This bowl feeds beans to the burrs of a hand-cranked counter grinder and carries the frame of its drive. It must hold 200 g of beans at 0.38 g/ml.

Heights are from its underside, which rests on the fixed burr's flange.
- Burr: spigot 47.8 mm across, 3 mm high. A 16 mm hub rises to 19 mm in the throat, on legs reaching 18 mm radius. Beans up to 10 mm must pass beside the hub.
- Base: four M5 screws on a 72 mm circle, at 45° to the crank shaft (x).
- Frame, at 97 mm: M5 bolts at x ±80.5, y ±18; 4 mm dowels at x ±80.5, y 0. Its bearings must line up with the spigot.
- Cover, at 97 mm: M3 screws at 72.3 mm radius, at 35, 90 and 145°, and a spare at 203° for a lid.

A 100 N hand pull acts sideways at 347 mm. Surfaces touching beans must be food safe. We need 1,500 a year.

The bowl needs a smooth food-safe inside and solid seats for the frame. Grey iron gives both: it is sand cast on its side round one core held at both ends, and enamelled inside.

The wall is about 4 mm throughout, with large radii for the enamel. The throat is 39 mm wide, which leaves 11.5 mm beside the hub. Above it the bowl flares to about 630 ml, or 240 g.

The narrow neck carries the hand pull: 100 N × 334 mm on a 47.6 / 39 mm ring gives 6 MPa, so 4 mm is ample.

A 48 mm socket, 3.5 mm deep, centres the foot on the spigot without bottoming. The two ears are 6 mm thick at the bolts. Their undersides have 1.5° of draft, so each bolt gets a 13 mm spot face.

Firing can move the ears. The dowel holes are therefore reamed afterwards, together with the frame.

The part in FreeCAD (millimetres):

```python
"""Hopper."""

from math import cos, radians, sin, tan
import FreeCAD as App
import Part
from FreeCAD import Vector

DRAFT = 1.5  # on the feet and ears of the sand castings
STOCK = 2  # on the faces of the iron castings that are machined
BOLT_HOLE = 5.5
SEAT_D, SPOT = 13, 1.5  # spot faces for bolts and nuts on the drafted ears
SCREW_D = 3
BOLT_CIRCLE = 72
HOPPER_H = 97
FLANGE_D, FLANGE_T = 85, 6
SOCKET_D, SOCKET_H, SOCKET_LEAD = 48, 3.5, 0.6  # centres the hopper on the ring burr
RIM_D = 152
RIM_T = 4
FLANGE_PROFILE = [(FLANGE_D / 2, 0), (FLANGE_D / 2, FLANGE_T, 1.2), (23.2, FLANGE_T, 6)]
BOWL_OUTSIDE = [(25, 28, 12), (61, 48.5, 70), (68.5, HOPPER_H - RIM_T, 1.5)]
BOWL_INSIDE = [(19.5, -STOCK), (19.5, 15, 30), (21.2, 30.4, 16), (57.4, 51, 66), (65.5, HOPPER_H + STOCK)]
EAR_IN, EAR_OUT, EAR_HALF, EAR_T = 69, 91, 26, 6
EAR_BOLTS = [(x, y) for x in (-80.5, 80.5) for y in (-18, 18)]
DOWELS = [(x, 0) for x, _ in EAR_BOLTS[::2]]  # reamed from below through ear and foot together, after enamelling, on a mandrel that lines the spindle's bearings up with the hopper's socket
DOWEL_D = 4
DOWEL_L = 12
RIM_SCREW_R, PIVOT_ANGLE = 72.3, 203  # the pivot screw holds nothing: it takes a front lid, which this mill is without
COVER_ANGLES = (35, 90, 145)  # screws in the back of the rim


def polar(r, angle):
    return r * cos(radians(angle)), r * sin(radians(angle))


FLANGE_BOLTS = [polar(BOLT_CIRCLE / 2, 45 + 90 * i) for i in range(4)]
COVER_SCREWS = [polar(RIM_SCREW_R, a) for a in COVER_ANGLES]
PIVOT_SCREW = polar(RIM_SCREW_R, PIVOT_ANGLE)


def outline(corners):
    """A face through corners (x, y) or (x, y, radius)."""
    points = [Vector(c[0], c[1], 0) for c in corners]
    edges, path = [], []
    for i, (x, y, *radius) in enumerate(corners):
        corner = points[i]
        start = end = corner
        arc = None
        if radius:
            back = (points[i - 1] - corner).normalize()
            ahead = (points[(i + 1) % len(points)] - corner).normalize()
            half = back.getAngle(ahead) / 2
            start = corner + back * (radius[0] / tan(half))
            end = corner + ahead * (radius[0] / tan(half))
            middle = corner + (back + ahead).normalize() * (radius[0] / sin(half) - radius[0])
            arc = Part.Arc(start, middle, end).toShape()
        if path:
            edges.append(Part.LineSegment(path[-1], start).toShape())
        if arc:
            edges.append(arc)
        path += [start, end]
    edges.append(Part.LineSegment(path[-1], path[0]).toShape())
    return Part.Face(Part.Wire(edges))


def turned(corners):
    """A solid of revolution about Z, through corners (r, z) or (r, z, radius)."""
    profile = outline(corners).rotated(Vector(0, 0, 0), Vector(1, 0, 0), 90)
    return profile.revolve(Vector(0, 0, 0), Vector(0, 0, 1), 360)


def ears(inner, low):
    """The hopper's ears, from low at their bolts to the top of the hopper; the lower face has draft from y = 0."""
    rise = tan(radians(DRAFT)) * EAR_BOLTS[-1][1]
    y = 2 * EAR_BOLTS[-1][1]
    points = [(0, low - rise), (y, low + rise), (y, HOPPER_H + 1), (-y, HOPPER_H + 1), (-y, low + rise), (0, low - rise)]
    section = Part.Face(Part.makePolygon([Vector(0, *p) for p in points])).extrude(Vector(2 * EAR_OUT, 0, 0))
    plan = outline([(inner, 0, 20), (EAR_IN + 4.5, -EAR_HALF, 7), (EAR_OUT - 2.5, -EAR_HALF - 0.5, 8.5), (EAR_OUT + 1, 0, 110),
                    (EAR_OUT - 2.5, EAR_HALF + 0.5, 8.5), (EAR_IN + 4.5, EAR_HALF, 7)])
    ear = plan.extrude(Vector(0, 0, HOPPER_H)).common(section)
    return [ear, ear.mirror(Vector(0, 0, 0), Vector(1, 0, 0))]


def hopper_body():
    """The outside of the hopper."""
    low = HOPPER_H - EAR_T - SPOT

    def under_ear(edge):
        """Whether the edge is where the underside of an ear meets the bowl."""
        c = edge.CenterOfMass
        return EAR_IN - 5 < abs(c.x) < EAR_IN and abs(c.y) < 10 and low - 1 < c.z < low

    body = turned([(0, 0), *FLANGE_PROFILE, *BOWL_OUTSIDE, (RIM_D / 2, HOPPER_H - RIM_T + 0.3, 2), (RIM_D / 2, HOPPER_H), (0, HOPPER_H)])
    body = body.fuse(ears(EAR_IN - 8, low)).removeSplitter()
    return body.makeFillet(2, [e for e in body.Edges if under_ear(e)])


def pins(points, d, z, length):
    """Cylinders along Z for cutting holes, from height z."""
    return [Part.makeCylinder(d / 2, length, Vector(x, y, z)) for x, y in points]


r = SOCKET_D / 2
hopper = (
    hopper_body()
    .cut(turned([(0, -STOCK), *BOWL_INSIDE, (0, HOPPER_H + STOCK)]))
    .cut(turned([(0, 0), (r + SOCKET_LEAD, 0), (r, SOCKET_LEAD), (r, SOCKET_H), (0, SOCKET_H)]))
    .cut(pins(FLANGE_BOLTS, BOLT_HOLE, 0, FLANGE_T + 1))
    .cut(pins(EAR_BOLTS, BOLT_HOLE, HOPPER_H - EAR_T, EAR_T + 1))
    .cut(pins(EAR_BOLTS, SEAT_D, HOPPER_H - EAR_T - 2 * SPOT, 2 * SPOT))
    .cut(pins([*COVER_SCREWS, PIVOT_SCREW], SCREW_D, HOPPER_H - (RIM_T + 1), RIM_T + 1))
    .cut(pins(DOWELS, DOWEL_D, HOPPER_H - DOWEL_L, DOWEL_L))
)

result = hopper
Part.show(result)
```
